Three hollow shafts run one inside another through a robot's forearm. This is the rear end of the middle one. It joins a thin steel tube to the gear that drives it and runs in a bearing.

Measured forward from the gear's rear face:
- Gear: hub 0 to 19 mm, bore with an involute spline of 72 teeth, module 0.8. It must be held against sliding rearward.
- Shim, nominally 1 mm, then a 60 × 78 × 10 bearing from 20 to 30 mm, both fitted from behind. The shim takes up the shaft's length error, ±0.6 mm.
- Tube: 57 mm outside, 2.5 mm wall, starting at 50 mm.

The inner shaft, 49.6 mm at its thickest, slides through. The outer shaft's bore is 71 mm, and the whole middle shaft enters through it from the front. Another gear's clip ends 6 mm behind our gear; it sits on the inner shaft, whose length can also be ±0.6 mm out. Peak torque is 175 N m, reversing. Make 300 a year.

The room is a sleeve between 49.6 and 71 mm. I turn it from S355, which welds well to the tube, with a 51 mm bore and a largest outside of 64 mm.

The order of fitting sets the steps. The spline's tips stand at 59.2 mm, so the bearing passes over them to its 60.02 mm seat. The next shoulder lies 1 mm beyond the bearing, so the shaft's length error can't push it against the ring.

The spline is hobbed, and the hob needs room to run out. A relief 10 mm long and 55.4 mm across gives it that and leaves 9 mm of teeth in the gear. Their pressure is 175 / 0.0288 = 6,100 N over 72 × 9 × 1.6 mm², about 6 MPa. The relief is also the thinnest place, 2.2 mm, and sees 19 MPa in twist.

Behind the gear a groove takes a 2 mm circlip. At the front a socket 10 mm deep centres the tube for welding, and the bearing seat is ground after that.

The rear end stands 4.5 mm behind the gear, 1.5 mm short of the other gear's clip. With both shafts 0.6 mm out the wrong way, 0.3 mm of that is left. An end 5 mm behind the gear would overlap the clip by 0.2 mm and rub.

The part in CadQuery (millimetres):

```python
"""Middle journal. z runs forward from the robot's elbow; the gear's rear face lies at z = 80."""

import math
import cadquery as cq

FOREARM = 1290  # from the elbow to the wrist; sets where the tube ends
EDGE = 0.5  # chamfer on turned corners
TIGHT = 0.02  # a bearing seat is this much over the ring's bore
SHIM = 1  # chosen from 0.4 to 1.6 at assembly, to set a mesh or to take up a welded shaft's length
SPLINE_MODULE = 0.8
SPLINE_TEETH = 72
SPLINE_PLAY = 0.02
HOB_RELIEF = 10
PRESSURE_ANGLE = 20
GEAR_PLANES = (106, 80, 52)
GEAR_HUB = 20
MIDDLE_BEARING_Z = GEAR_PLANES[1] + GEAR_HUB
MIDDLE_TUBE = (57, 2.5, 130, FOREARM - 96)
WELD_PLAY = 0.1
SPLINE_SPAN = (75.5, MIDDLE_BEARING_Z - SHIM - HOB_RELIEF)  # starts 1.5 clear of the inner gear's clip
SPLINE_TIP_D = SPLINE_MODULE * (SPLINE_TEETH + 2)  # the bearing passes over it
GROOVES = (
    (56.5, 77.85, GEAR_PLANES[1]),
    (55.4, SPLINE_SPAN[1], SPLINE_SPAN[1] + HOB_RELIEF),
)


def flank(module, teeth, backlash, rise):
    """(along, across) of the point on a tooth gap's involute flank that lies rise over the pitch circle."""
    pitch, angle = module * teeth / 2, math.radians(PRESSURE_ANGLE)
    roll = math.acos(min(1, pitch * math.cos(angle) / (pitch + rise)))
    half = (math.pi * module + backlash) / (4 * pitch) - (math.tan(angle) - angle) + (math.tan(roll) - roll)
    return (pitch + rise) * math.cos(half) - pitch, (pitch + rise) * math.sin(half)


def tooth_gap(module, teeth, backlash, root, tip, span):
    """One gap, with its pitch point on the z axis and its mouth toward +x."""
    (x0, y0), (x1, y1), (x2, y2) = [
        flank(module, teeth, backlash, rise) for rise in (-root, -0.2 * module, tip + 0.4)
    ]
    return (
        cq.Workplane("XY", origin=(0, 0, span[0]))
        .moveTo(x0, y0)
        .threePointArc((x1, y1), (x2, y2))
        .lineTo(x2, -y2)
        .threePointArc((x1, -y1), (x0, -y0))
        .close()
        .extrude(span[1] - span[0])
    )


# (diameter, z) corners, up the outside and back down the bore
corners = [
    (SPLINE_TIP_D, SPLINE_SPAN[0]),
    (SPLINE_TIP_D, SPLINE_SPAN[1] + HOB_RELIEF),
    (60 + TIGHT, SPLINE_SPAN[1] + HOB_RELIEF),
    (60 + TIGHT, 111),
    (64, 111),
    (64, 140),
    (MIDDLE_TUBE[0] + WELD_PLAY, 140),
    (MIDDLE_TUBE[0] + WELD_PLAY, MIDDLE_TUBE[2]),
    (51, MIDDLE_TUBE[2]),
    (51, SPLINE_SPAN[0]),
]

piece = (
    cq.Workplane("XZ")
    .polyline([(d / 2, z) for d, z in corners])
    .close()
    .revolve(360, (0, 0), (0, 1))
)

# both ends, the shoulder's outer corner and the corner of the tube's seat
piece = piece.faces("<Z or >Z").edges().chamfer(EDGE)
piece = piece.edges(cq.selectors.RadiusNthSelector(-1)).edges("<Z").chamfer(EDGE)
piece = piece.edges(cq.selectors.RadiusNthSelector(0)).edges(">Z").chamfer(EDGE)

for d, z0, z1 in GROOVES:
    piece = piece.cut(
        cq.Workplane("XY", origin=(0, 0, z0)).circle(d / 2 + 4).circle(d / 2).extrude(z1 - z0)
    )

gap = tooth_gap(
    SPLINE_MODULE, SPLINE_TEETH, 2 * SPLINE_PLAY, 1.25 * SPLINE_MODULE, SPLINE_MODULE, SPLINE_SPAN
).val()
gaps = (
    cq.Workplane("XY")
    .polarArray(SPLINE_MODULE * SPLINE_TEETH / 2, 180 / SPLINE_TEETH, 360, SPLINE_TEETH)
    .eachpoint(lambda loc: gap.moved(loc))
)

result = piece.cut(gaps)
```
